- Closes the top of a front leg on a welded machine stand and carries one conveyor bracket.
- The leg is 50 x 50 steel box tube with a 3 mm wall and outer corners of radius 5. The stand is powder coated after welding.
- A 50 x 50 cross rail butts against the inner side of the leg and cap, its top level with the cap's.
- The bracket's foot is 3 mm thick and 54 mm wide, and lies flat on top. Two M6 x 12 screws hold it, 13 mm either side of the leg's centre line and 8 mm in front of its centre.
- The screws go in from above; nobody can reach inside the leg.
- Load: about 250 N of conveyor weight, with light vibration.
- 60 a year.

With no access from below, the threads have to be in the cap itself. I cut it from 10 mm S235 plate, which welds readily to the leg. An M6 x 12 screw through a 3 mm foot reaches 9 mm down, so it gets 9 mm of thread and its tip stays inside the plate. Threads in 3 mm sheet would give only three turns.

The outline is 50 x 50 with 5 mm corners, flush with the tube, so the weld runs round without a step. It's laid before the cross rail goes on, and ground flush on that side so that the rail seats. The rail's own weld to the cap is ground flush on top, as the bracket's foot reaches 2 mm over it and would rock on a bead. The laser cuts the outline, and the two M6 holes are tapped after welding, so that heat and spatter can't spoil them. They're plugged while the stand is coated, as powder in the threads would jam the screws. The 250 N needs nothing more.

The model, in FreeCAD:

```python
"""Leg cap."""

import FreeCAD as App
import Part
from FreeCAD import Vector

TUBE = 50
TUBE_R = 5
LEG_CAP_T = 10
LANE_Y = 160
BEAM_W = 40
BEAM_GAP = 160
BEAM_FACE = BEAM_GAP / 2 + BEAM_W  # from the lane's middle to a beam's outer face
BRACKET_SCREW_X = 13
BRACKET_SCREW_Y = 23


def drill(shape, d, depth, *places):
    holes = [Part.makeCylinder(d / 2, depth, Vector(x, y, z - depth)) for x, y, z in places]
    return shape.cut(holes)


def plate(w, h, t, corner=2):
    box = Part.makeBox(w, h, t, Vector(-w / 2, -h / 2, 0))
    upright = [e for e in box.Edges if e.BoundBox.ZLength > t / 2]
    return box.makeFillet(corner, upright)


CAP_HOLES = [(x, LANE_Y - BEAM_FACE - BRACKET_SCREW_Y - TUBE / 2) for x in (-BRACKET_SCREW_X, BRACKET_SCREW_X)]

# carries a front conveyor bracket
part = plate(TUBE, TUBE, LEG_CAP_T, TUBE_R)
part = drill(part, 6, LEG_CAP_T, *[(x, y, LEG_CAP_T) for x, y in CAP_HOLES])

result = part
Part.show(result)
```
